- Carries the frame of a vacuum gripper on the end of a short spindle, so that the frame can roll by ±10°.
- Datum: the spindle's collar face, z = 0, z toward the gripper.
- Spindle: collar 46 across behind z = 0; ahead of it a spigot 35.96 across and 18 long. The flange is fixed to it for good and must stand square.
- Gripper frame: a plate with a 50 centre hole, on the flange's front. Six M10 screws on a 120 circle, the first at 30°, reach 10.5 into the flange.
- A fixed plate, 160 across, lies 4 behind z = 0 and must never be touched.
- Load: 200 kg, which bends the joint with up to 360 N·m.
- 20 a year.

Squareness decides how this is made. The disc is laser-cut from S355, 160 across and 12.7 thick. Then the centre is bored to 36 on a mill, square to the face, because a laser-cut edge is not true enough to line up a spindle. The flange is clamped against the spindle's collar and welded on the far side, where the spigot stands 5.3 proud. The weld lies inside the frame's 50 mm hole, so it doesn't lift the frame off its seat.

The six holes are tapped M10 in the plate itself. Nuts behind it would hit the fixed plate, only 4 mm away. The 12.7 thickness takes the screws' 10.5 with 2.2 to spare, so no tip comes through.

At 360 N·m the most loaded screw sees 360,000 × 60 / 10,800 = 2 kN, which is little for an M10.

The part in CadQuery (millimetres):

```python
"""Roll flange."""

import cadquery as cq

T12 = 12.7
NOSE_D = 160
ROLL_BOLT_R = 60
ROLL_SPIGOT_D = 36

flange = (
    cq.Workplane("XY")
    .circle(NOSE_D / 2)
    .circle(ROLL_SPIGOT_D / 2)
    .extrude(T12)
    .faces(">Z")
    .workplane(origin=(0, 0, T12))
    .polarArray(ROLL_BOLT_R, 30, 360, 6)
    .hole(10)  # tapped M10
)

result = flange
```
